A squeegee beam rolls with the floor about a fore-and-aft pin. This part is the pin's bearing, and it joins the pin to the lifting arm.

Origin: the front face of the beam's carrier plate, mid-width, level with the arm's flat top. Dimensions in mm.

- The arm has two M5 nuts in its 3 mm sheet, 12.5 ahead of the origin and 16 to each side.
- The pin is a shoulder screw of 7.98 diameter with a 25 mm shoulder and a 13 mm head at the front. It lies 13 above the arm and is screwed into the carrier plate.
- A 5 mm grooved pin must stand out to the rear, 28.5 to the right at the same height, to limit the roll.
- The carrier plate must stay square to the pin.
- Load: 60 N upward at the blades, 30 behind the origin, and 30 N of rearward drag at the floor, 53 below the arm.
- Dirty water, no lubrication. 1,500 a year.

The bearing runs wet and ungreased, which suggests a solid block of acetal instead of a metal housing with a bush. At 1,500 a year it is sawn from planed bar and drilled in a jig, without a mould.

About the middle of the block the loads make 60 x 42.5 + 30 x 66 = 4.5 N m. If the end 8 mm of the bore at each side carry that, each sees about 300 N, or under 5 MPa, which acetal bears at this slow rocking.

The block is 24.7 mm long on a 25 mm shoulder, so the screw can be tightened and still leaves 0.3 mm of play. The bore is reamed to 8.1 mm.

A width of 72 mm and a height of 25 mm leave room for the bore, the screws and the stop pin. The tightened shoulder holds the carrier plate square to the pin, and the bore holds the pin: 0.12 mm of play over 24.7 mm lets it tilt 0.3 degrees either way. The drag draws the plate 0.3 mm off the block's rear face, so that this face only backs it up once the bore has worn. Two upright 5.5 mm holes take the M5 screws, and a 5 mm hole holds the stop pin with 5 mm of wall outside it.

CAD program (build123d, mm):

```python
"""Rocker block. The plain bearing of the carrier plate's pin; its bore keeps the beam square.
The program's origin lies 105 ahead of the brief's and 53 below it; x runs to the rear, y to the right and z up."""

import math
from build123d import *

CUT = Mode.SUBTRACT
SIDES = (-1, 1)  # left, right
UP, DOWN, FORE, AFT, LEFT, RIGHT = (0, 0, 1), (0, 0, -1), (-1, 0, 0), (1, 0, 0), (0, -1, 0), (0, 1, 0)
FAR = 600
WALL = 3
SHEET = 3
CORNER_R = 85
BASE_HALF = 260
SLOT_Z = (305, 358)
BODY_Z = (397, 720)
EYE_Y = 85
EYE_H = 135
FACE_SONAR = (118, 285)
LID_Z = (720.2, 740)
BRIDGE_Z = 725
CONSOLE_X = (8, 136)
SHOULDER_Y = 185
POD_Y = (231, 285)
PIVOT = (72, 0, 761)
HANDLE_RISE = 3
WHEEL_R = 86.5
AXLE_FLAT = 6.5
BRUSH_X = -391
BRUSH_Y = 218
GEARMOTOR_Z = 71
BRUSH_TILT = 3
BRUSH_DROP = 66
BRUSH_HUB = (28, 42)
BRUSH_FLOAT = (-7, 4)
BRUSH_SHAFT = BRUSH_DROP - BRUSH_HUB[0] - BRUSH_FLOAT[0]
ROLLER = (-181, 43)
IDLER_TILT = -11
HOUSING_BOLT_R = 24
GAUGE_X = -265
GAUGE_R = 28
DECK_Y = (-231, 195)
BITE = 2  # bristles and blades give this much under their tool's weight before its wheels bear
GAUGE_Z = GAUGE_R + BITE
WASHER = 1.6
CHASSIS_Z, WAIST_Z, APRON_X = 186, 385, -410
UNDER_Z = CHASSIS_Z - SHEET
BLOCK_Y = 179
BLOCK_BOLTS = [(x, y) for x in (-17, 17) for y in (-14, 14)]
CASTER_X = -350
CASTER_Z = 128
UPRIGHT_Y = 205
UPRIGHT_BOLTS = (-112, -26, 60)
TOE_X = -295
BULKHEAD_X = -350
SPINE_X = 88
REAR_TAB_X = 97.3
SPINE_BOLTS = [(69, 92), (22, 135), (66, 135)]
HEAD_BOLTS = [(x, UPRIGHT_Y - 16) for x in UPRIGHT_BOLTS]
DOORS = {"battery": (7.5, 224.5), "service": (-188.5, -51.5)}
CORNER_CENTRE, CORNER_SCREW_Z, BAND_SCREW = (-335.8, 175), 207, (-247, 220)
GUIDES = [(y, z) for y in (-95, 95) for z in (120, 160)]
GUIDE_X = -430.4
DROP_TAB_X = 78
DROP_DEEP = 13
DROP_BOLTS = (16, 28)
DROPS = [((x, s * y, z), way) for x, y, z, way in ((APRON_X, 68, 106, FORE), (DROP_TAB_X, 236, 138, AFT)) for s in SIDES]
HOOD_TOP = 94
MOTOR_Z = 124.5
MOTOR_BOLTS = [(19, 0), (0, 19), (-19, 0), (0, -19)]
HOOD_PORTS = [(-237, 62), (-237, 88), (-122, 87)]
LINK_X, LINK_Z, LINK_DROP, LINK_Y = (-134, -36), (116, 144), 14, 153
ACTUATOR_LENGTH = 160
MAST_HALF = 18.5
SQUEEGEE_X = 135
SQUEEGEE_R = 420
BEAM_HALF = 15
SQUEEGEE_CENTRE, STRAP_ANGLES, STRAP_Z, BLADE, STRAP = (SQUEEGEE_X - SQUEEGEE_R, 0), (-24, -10, 10, 24), 33, 3, 1.5
ARM_PIVOT = (-45, 75)
ARM_HALF = 60.4
ARM_TOP = 53
SUPPORT_X = 60
HANGER_HALF = 54
ROCKER_X = 105
ROCKER_Z = 66
ROCKER_STOP_Y = 28.5
ROCKER_BLOCK = (24.7, 72, 25)
PRESS_AT = (8, 0)
SEAT_FLOOR = 3
PRESS_Z = (ARM_TOP + SEAT_FLOOR, UNDER_Z - SEAT_FLOOR)
LIFT_PINS = {"deck": (ROLLER[0], LINK_Z[1]), "squeegee": (SUPPORT_X, ARM_TOP + LINK_Z[1] - HOOD_TOP)}
LIFT_SET = {"deck": 0, "squeegee": 4}  # the squeegee's actuator hangs lower, so that the suction hose stays clear of the tail
CASE_PINS = {tool: (x, z + ACTUATOR_LENGTH - LIFT_SET[tool]) for tool, (x, z) in LIFT_PINS.items()}
MAIN_BOARD_AT = (-205, -130, 196)
MAIN_HOLES = [(-90, -65), (-90, 65)]
EYE_HOLES = [(u, v) for u in (-54, 54) for v in (-58, 58)]
EYE_X = -403
EYE_Z = BODY_Z[0] + EYE_H
CAMERAS = {657: 15, 427: 35}
FACE_SONAR_Z = BODY_Z[0] + FACE_SONAR[1]
SONAR_BOLTS = (-26, 26)
TANK_BOLTS = [(-95, 625), (95, 625)]
FLANK_Y = 216
FLANK_BOLT = (-215, 414)
ROOF_BOLTS = [(-200, -150), (-200, 150)]
WASTE_BOLTS = [(-76, 465), (76, 465)]
INSERT_FLANGE = 4.85
PUMP = (67, 125, 150)
BLOWER = (55, 645)
INLET = (-62, 672)
DRAIN = (0, 432)
HOSE_CLIP = (80, 520)
LIDAR_X = -345
FRICTION_Y = SHOULDER_Y - 7
STOP_R = 22
PIVOT_BOLTS = [(-32, -20), (32, -20)]
HANDLE_BOSSES = [(x, s * y) for x, y in ((-508, 45), (-499, 140), (-462, 202), (-385, 221), (-310, 227), (-245, 201), (-182, 175), (-142, 169), (-104, 169)) for s in SIDES]
STOP_ANGLE = 215
TONGUE_BOLTS = (-88, -160)
POD_BOLTS = [(68, 706), (120, 708), (120, 672)]


def spot(axis, level, u, v):
    """A point of the sketch plane across that axis: (y, z) across x, (x, z) across y, (x, y) across z."""
    if isinstance(axis, Plane):
        return axis.from_local_coords((u, v, level))
    return Vector({"x": (level, u, v), "y": (u, level, v), "z": (u, v, level)}[axis])


def bends_of(corners):
    """Each corner (u, v, radius) with its radius and the directions to its two neighbours."""
    points = [Vector(c[0], c[1]) for c in corners]
    for k, p in enumerate(points):
        yield p, (*corners[k], 0)[2], (points[k - 1] - p).normalized(), (points[(k + 1) % len(points)] - p).normalized()


def sketch(axis, level, corners):
    """A closed outline of lines with rounded corners."""
    runs = []
    for p, r, a, b in bends_of(corners):
        half = math.acos(max(-1, min(1, a.dot(b)))) / 2
        run = [p + a * (r / math.tan(half)), p + (a + b).normalized() * (r / math.sin(half) - r), p + b * (r / math.tan(half))] if r else [p]
        runs.append([spot(axis, level, q.X, q.Y) for q in run])
    edges = []
    for run, following in zip(runs, runs[1:] + runs[:1]):
        if len(run) == 3:
            edges.append(Edge.make_three_point_arc(*run))
        if (following[0] - run[-1]).length > 1e-6:
            edges.append(Edge.make_line(run[-1], following[0]))
    return Face(Wire(edges))


def rect(u0, u1, v0, v1, r=0):
    return [(u0, v0, r), (u1, v0, r), (u1, v1, r), (u0, v1, r)]


def pad(axis, start, end, corners, mode=Mode.ADD):
    """Extrudes an outline between two levels."""
    way = spot(axis, end, 0, 0) - spot(axis, start, 0, 0)
    extrude(sketch(axis, start, corners), amount=way.length, dir=way.normalized(), mode=mode)


def block(x0, x1, y0, y1, z0, z1, mode=Mode.ADD):
    pad("z", z0, z1, rect(x0, x1, y0, y1), mode)


def rounds(axis, start, end, d, centres=((0, 0),), mode=Mode.ADD, end_d=None):
    """Round bosses or holes between two levels; conical with end_d."""
    way = spot(axis, end, 0, 0) - spot(axis, start, 0, 0)
    planes = [Plane(spot(axis, start, *c), z_dir=way) for c in centres]
    add([Solid.make_cone(d / 2, end_d / 2, way.length, p) if end_d else Solid.make_cylinder(d / 2, way.length, p) for p in planes], mode=mode)


def polar(centre, radius, degrees):
    return centre[0] + radius * math.cos(math.radians(degrees)), centre[1] + radius * math.sin(math.radians(degrees))


HANDLE = Plane(Location(PIVOT, (0, HANDLE_RISE, 0)))
SWEEPER = Plane(Location((0, 0, GEARMOTOR_Z), (0, -BRUSH_TILT, 0)))  # nose down, so that only the leading tufts sweep
SWEEPERS = [Plane(Pos(BRUSH_X, s * BRUSH_Y, 0) * SWEEPER.location) for s in SIDES]
HANDLE_STOP = polar((0, 0), STOP_R, STOP_ANGLE)
POD_FRONT_X, POD_FRONT_LEAN = -402, 8


def seats(axis, level, way, centres):
    return [(spot(axis, level, *c), Vector(way)) for c in centres]


def radial(centre, radius, degrees, z, outward=1):
    return Vector(*polar(centre, radius, degrees), z), Vector(*polar((0, 0), outward, degrees))


def paired(*centres):
    return [(x, s * y) for s in SIDES for x, y in centres]


HOUSING_BOLTS = [polar(ROLLER, HOUSING_BOLT_R, IDLER_TILT + a) for a in (0, 180)]
COVER_EARS, BELT_BOSSES = [(-220, 112), (-142, 112), (-221, 28)], paired((-385, 195), (-72, 222))
POD_FRONT = Plane((POD_FRONT_X, 0, LID_Z[1] - 8), x_dir=LEFT, z_dir=Vector(FORE).rotate(Axis.Y, POD_FRONT_LEAN))
STRAP_FACE = BEAM_HALF + BLADE + STRAP
CLEVIS_Y, LUG_BOLTS = (-9, 8), (15, 27)
CLEVIS_BOLTS = [y + s * v for y, s in zip(CLEVIS_Y, SIDES) for v in LUG_BOLTS]
SCREWS = {
    "blocks": ("M6x16", seats("z", CHASSIS_Z, UP, paired(*[(x, BLOCK_Y + y) for x, y in BLOCK_BOLTS]))),
    "axle caps": ("M8x20", seats("z", WHEEL_R - AXLE_FLAT - 6, DOWN, paired(*[(x, BLOCK_Y + y) for x, y in BLOCK_BOLTS]))),
    "caster": ("M6x10", seats("z", CASTER_Z - 3, DOWN, paired((CASTER_X - 38, 32), (CASTER_X + 38, 32)))),
    "caster bracket": ("M6x16", seats("z", CHASSIS_Z + SHEET, UP, paired((CASTER_X - 33, 68), (CASTER_X + 33, 68)))),
    "brush brackets": ("M5x8", seats("z", CHASSIS_Z, UP, paired((BRUSH_X, BRUSH_Y - 51), (BRUSH_X, BRUSH_Y - 66)))),
    "gearmotors": ("M3x8", [seat for plane in SWEEPERS for seat in seats(plane, -SHEET, -plane.z_dir, paired((0, 14)))]),
    "brushes": ("M4x10", [seat for plane in SWEEPERS for seat in seats(plane, -BRUSH_SHAFT - 1, -plane.z_dir, [(0, 0)])]),
    "drop sensors": ("M3x16", [(Vector(foot) + Vector(way) * DROP_DEEP + Vector(0, 0, z), Vector(way)) for foot, way in DROPS for z in DROP_BOLTS]),
    "hanger": ("M6x10", seats("z", UNDER_Z - SHEET, DOWN, [(ARM_PIVOT[0], -32), (ARM_PIVOT[0], 16)])),
    "masts": ("M5x8", seats("z", CHASSIS_Z + SHEET, UP, [(x + u, -40) for x, _ in LIFT_PINS.values() for u in (-8, 8)])),
    "battery rail": ("M5x8", seats("z", CHASSIS_Z + SHEET, UP, [(-115, 12), (-75, 12)])),
    "dock": ("M4x8", seats("z", CHASSIS_Z + 3, UP, [(-258, 105), (-258, 150)])),
    "pump": ("M4x8", seats("z", UNDER_Z - 3, DOWN, [(PUMP[0] - 55, PUMP[1] - 26), (PUMP[0] - 27, PUMP[1] - 26)])),
    "wheel driver": ("M4x8", seats("z", CHASSIS_Z + 3, UP, [(-90, -148), (-90, -68), (12, -148), (12, -68)])),
    "roller driver": ("M4x8", seats("z", CHASSIS_Z + 3, UP, [(-340, 96), (-340, 196)])),
    "main board": ("3x6", seats("z", MAIN_BOARD_AT[2] + 1.6, UP, [(MAIN_BOARD_AT[0] + x, MAIN_BOARD_AT[1] + y) for x, y in MAIN_HOLES])),
    "upright feet": ("M6x10", seats("z", CHASSIS_Z + SHEET, UP, paired(*[(x, UPRIGHT_Y + 20) for x in (TOE_X + 15, *UPRIGHT_BOLTS)]))),
    "upright heads": ("M6x10", seats("z", WAIST_Z, UP, paired(HEAD_BOLTS[0]))),
    "lidar": ("M3x8", seats("z", SLOT_Z[0] - WALL - SHEET, DOWN, [polar((LIDAR_X, 0), 27, a) for a in (60, 180, 300)])),
    "nose": ("M4x8", seats("z", SLOT_Z[0], UP, paired((-385, 34)))),
    "base top": ("M4x8", seats("z", SLOT_Z[0], UP, paired((-313, 34)))),
    "base tail": ("M4x10", seats("x", 100.85, AFT, [(-210, 205), (-25, 205)])),
    **{f"{door} door": ("M5x8", seats("x", REAR_TAB_X + 2, AFT, [(y0 + 9, 205), (y1 - 9, 205)])) for door, (y0, y1) in DOORS.items()},
    "band corners": ("M4x10", [radial((CORNER_CENTRE[0], s * CORNER_CENTRE[1]), CORNER_R + 0.7, s * 135, CORNER_SCREW_Z) for s in SIDES]),
    "band sides": ("M4x10", [(spot("y", s * (BASE_HALF + 0.45), *BAND_SCREW), Vector(0, s, 0)) for s in SIDES]),
    "left plate": ("M4x12", seats("y", DECK_Y[0] - SHEET, LEFT, HOOD_PORTS)),
    "right plate": ("M4x12", seats("y", DECK_Y[1] + SHEET, RIGHT, HOOD_PORTS)),
    "idler housing": ("M6x16", seats("y", DECK_Y[0] - 2 * SHEET - 2, LEFT, HOUSING_BOLTS)),
    "drive housing": ("M6x16", seats("y", DECK_Y[1], LEFT, HOUSING_BOLTS)),
    "roller motor": ("M4x8", seats("y", DECK_Y[1] + SHEET, RIGHT, [(ROLLER[0] + u, MOTOR_Z + v) for u, v in MOTOR_BOLTS])),
    "belt cover": ("M4x8", seats("y", DECK_Y[1] + SHEET + 2.5, RIGHT, COVER_EARS)),
    "deck lugs": ("M5x8", seats("z", HOOD_TOP + SHEET, UP, paired(*[(LINK_X[0], LINK_Y + v) for v in LUG_BOLTS]) + [(ROLLER[0], y) for y in CLEVIS_BOLTS])),
    "cradle": ("M4x8", seats("z", HOOD_TOP + 2, UP, paired((-120, 60)))),
    "arm lug": ("M5x8", seats("z", ARM_TOP + SHEET, UP, [(SUPPORT_X, y) for y in CLEVIS_BOLTS])),
    "rocker block": ("M5x30", seats("z", ARM_TOP + ROCKER_BLOCK[2], UP, paired((ROCKER_X - 12.5, 16)))),
    "lower seat": ("M5x8", seats("z", PRESS_Z[0], UP, [PRESS_AT])),
    "upper seat": ("M5x8", seats("z", PRESS_Z[1], DOWN, [PRESS_AT])),
    "front strap": ("M4x10", [radial(SQUEEGEE_CENTRE, SQUEEGEE_R - STRAP_FACE + 0.02, a, STRAP_Z, -1) for a in STRAP_ANGLES]),
    "rear strap": ("M4x10", [radial(SQUEEGEE_CENTRE, SQUEEGEE_R + STRAP_FACE, a, STRAP_Z) for a in STRAP_ANGLES]),
    "belt tray": ("4.2x13", seats("z", WAIST_Z, UP, BELT_BOSSES)),
    "spine": ("M6x10", seats("z", WAIST_Z + SHEET, UP, paired(*SPINE_BOLTS))),
    "spine feet": ("M6x16", seats("z", WAIST_Z + SHEET, UP, paired(*HEAD_BOLTS[1:]))),
    "blower": ("M4x8", seats("x", SPINE_X + SHEET, AFT, [polar(BLOWER, 38, a) for a in (90, 210, 330)])),
    "blower plate": ("M4x8", seats("x", SPINE_X + SHEET, AFT, [polar(BLOWER, 63, a) for a in (45, 135, 225, 315)])),
    "elbows": ("M4x8", seats("x", SPINE_X + 3, AFT, [(y + s * 27, z) for y, z in (INLET, DRAIN) for s in SIDES])),
    "hose clip": ("M4x8", seats("x", SPINE_X + 3, AFT, [(HOSE_CLIP[0] + s * 26, HOSE_CLIP[1]) for s in SIDES])),
    "bulkhead": ("M6x10", seats("z", WAIST_Z + SHEET, UP, paired((-372, 160)))),
    "fresh tank": ("M6x10", seats("x", BULKHEAD_X - SHEET, FORE, TANK_BOLTS)),
    "tank flanks": ("M6x10", [(spot("y", s * (FLANK_Y + INSERT_FLANGE + SHEET), *FLANK_BOLT), Vector(0, s, 0)) for s in SIDES]),
    "waste tank": ("M6x10", seats("x", SPINE_X, AFT, WASTE_BOLTS)),
    "computer": ("M4x8", seats("x", BULKHEAD_X - SHEET - 3, FORE, [(0, EYE_Z + s * 55) for s in SIDES])),
    "cameras": ("M3x8", seats("x", BULKHEAD_X, AFT, [(s * 22.5, z) for z in CAMERAS for s in SIDES])),
    "face sonars": ("M3x8", seats("x", BULKHEAD_X, AFT, [(s * FACE_SONAR[0] + u, FACE_SONAR_Z) for s in SIDES for u in SONAR_BOLTS])),
    "eyes": ("M3x6", seats("x", EYE_X - 1.6, FORE, [(s * EYE_Y + u, EYE_Z + v) for s in SIDES for u, v in EYE_HOLES])),
    "front shell": ("M4x8", seats("z", BODY_Z[1], UP, paired((-378, 85)))),
    "roof": ("M6x16", seats("z", BODY_Z[1], UP, ROOF_BOLTS)),
    "hinge": ("M4x12", seats("z", BODY_Z[1] + 2.5, UP, paired((-383, 50)))),
    "lid": ("M4x8", seats(POD_FRONT, 0, POD_FRONT.z_dir, [(u, v) for u in (-34, 0, 34) for v in (16, 50)])),
    "bridge": ("M6x20", seats("z", BRIDGE_Z, UP, paired((106, 30), (106, 92), (42, 105)))),
    "pivot brackets": ("M6x16", seats("z", BRIDGE_Z + 4, UP, paired(*[(PIVOT[0] + u, FRICTION_Y + v) for u, v in PIVOT_BOLTS]))),
    "handle stops": ("M8x16", [(Vector(PIVOT) + spot("y", s * FRICTION_Y, *HANDLE_STOP), Vector(0, s, 0)) for s in SIDES]),
    "tongues": ("M5x12", seats(HANDLE, -16, -HANDLE.z_dir, paired(*[(x, SHOULDER_Y) for x in TONGUE_BOLTS]))),
    "handle": ("4.2x13", seats(HANDLE, -3, -HANDLE.z_dir, HANDLE_BOSSES)),
    "panel": ("M4x10", seats("x", CONSOLE_X[1] - 0.08, AFT, [(s * 61, 737) for s in SIDES])),
    "shoulders": ("M4x10", seats("x", CONSOLE_X[1] - 0.08, AFT, [(s * SHOULDER_Y + y, 737) for s in SIDES for y in (-18, 18)])),
    "left pod": ("M5x8", seats("y", -POD_Y[0] + SHEET, RIGHT, POD_BOLTS)),
    "right pod": ("M5x8", seats("y", POD_Y[0] - SHEET, LEFT, POD_BOLTS)),
    "link pins": ("8x6", [(Vector(x, s * (LINK_Y - 6), z + rise), Vector(0, -s, 0)) for x, rise in zip(LINK_X, (0, LINK_DROP)) for s in SIDES for z in LINK_Z]),
    "arm pins": ("8x6", [(spot("y", s * (HANGER_HALF + WASHER + 6), *ARM_PIVOT), Vector(0, s, 0)) for s in SIDES]),
    "rod pins": ("8x20", seats("y", -12, LEFT, LIFT_PINS.values())),
    "wheel pins": ("8x16", [(Vector(x, y + s * (16 + WASHER), GAUGE_Z), Vector(0, s, 0)) for x, y, s in ((GAUGE_X, DECK_Y[0] - SHEET, -1), (GAUGE_X, DECK_Y[1] + SHEET, 1), (SUPPORT_X, -ARM_HALF, -1), (SUPPORT_X, ARM_HALF, 1))]),
    "guides": ("8x25", seats("x", GUIDE_X + 25, AFT, GUIDES)),
    "rocker pin": ("8x25", seats("x", ROCKER_X - 25, FORE, [(0, ROCKER_Z)])),
    "case pins": ("8x40", seats("y", MAST_HALF + SHEET, RIGHT, CASE_PINS.values())),
}
CLEARANCE = {"M3": 3.4, "M4": 4.5, "M5": 5.5, "M6": 6.6, "M8": 9, "4.2": 4.5}


def holes(groups, tapped=False, deeper=0):
    """Clearance or tapped holes along the screws of these groups."""
    tools = []
    for group in groups.split(", "):
        size, places = SCREWS[group]
        thread, length = size.split("x")
        d = float(thread[1:]) if tapped else CLEARANCE[thread]
        tools += [Solid.make_cylinder(d / 2, float(length) + 1 + deeper, Plane(seat + way, z_dir=-way)) for seat, way in places]
    add(tools, mode=CUT)


long, wide, high = ROCKER_BLOCK
x = ROCKER_X - 12.5
with BuildPart() as p:
    block(x - long / 2, x + long / 2, -wide / 2, wide / 2, ARM_TOP, ARM_TOP + high)
    rounds("x", 0, FAR, 8.1, [(0, ROCKER_Z)], CUT)
    rounds("x", 0, FAR, 5, [(ROCKER_STOP_Y, ROCKER_Z)], CUT)
    holes("rocker block")

result = p.part
```
